- Job: hold the outer ring of a servo motor's front ball bearing (40 x 80 x 18) against a shoulder in the front bracket. 1,500 a year.
- Datum: the bearing's rear face. The outer ring offers a flat face between diameters 70 and 78; the shield and inner ring inside it must stay untouched.
- The bracket's boss, 110 mm across, ends 0.4 mm short of the datum.
- Three M5 screws come through the boss from the front, equally spaced on a 95 mm circle. Their tips reach 7 mm behind the datum.
- A shaft collar of 48 mm diameter starts at the datum and turns at 2,000 rpm.
- The motor's winding begins 12.5 mm behind the datum.
- Thrust on the bearing toward the rear: at most 125 N. Inside the motor it is dry and warm.

The screws arrive from the front and nobody can hold a nut behind, so the part is a ring that carries the threads itself. It is 7 mm thick, which uses the full reach of the screws and gives an M5 thread 1.4 diameters of length.

The outside is 107 mm, leaving 3.5 mm of metal beyond each thread. A recess of 70 mm diameter, 1 mm deep, keeps the ring off the shield and inner ring, so it presses only on the outer ring. The bore is 50 mm and clears the turning collar by 1 mm all round. Because the boss stops 0.4 mm short, the screws clamp the bearing and not the casting.

Thrust is only 125 / 3 = 42 N a screw. Tightening loads the ring far more, because it bridges the gap to the boss. At 3 N m an M5 screw pulls with about 3 / (0.2 x 0.005) = 3,000 N, 10.5 mm outside the middle of the bearing's flat face. Three screws bend the ring with 3 x 3,000 x 10.5 / 2π = 15,000 N mm. A section of 28.5 x 6 mm has a modulus of 171 mm³, so the stress is about 88 MPa, and plain free-cutting steel yields above 200 MPa. So strength doesn't choose the steel, provided that the screws are tightened to 3 N m and no more. Free-cutting steel suits a part that is turned, drilled and tapped. The outer edges are chamfered 0.5 mm.

CAD program (CadQuery, mm):

```python
"""Bearing retainer."""

import math
import cadquery as cq

LEAD_IN = 0.5
RETAINER_CIRCLE, RETAINER_SCREWS, RETAINER_M = 95, 3, 5
RETAINER_D, RETAINER_T, RETAINER_BORE, RETAINER_RELIEF = 107, 7, 50, (70, 1)


def polar(radius, angle):
    return radius * math.cos(math.radians(angle)), radius * math.sin(math.radians(angle))


def bolt_circle(d, count, first):
    return [polar(d / 2, first + k * 360 / count) for k in range(count)]


RETAINER_HOLES = bolt_circle(RETAINER_CIRCLE, RETAINER_SCREWS, 90)

retainer = (
    cq.Workplane("XY")
    .circle(RETAINER_D / 2)
    .extrude(RETAINER_T)
    .edges("%CIRCLE")
    .chamfer(LEAD_IN)
    .faces("<Z")
    .workplane(origin=(0, 0, 0))
    .cboreHole(RETAINER_BORE, *RETAINER_RELIEF)
    .faces(">Z")
    .workplane(origin=(0, 0, 0))
    .pushPoints(RETAINER_HOLES)
    .hole(RETAINER_M)
)

result = retainer
```
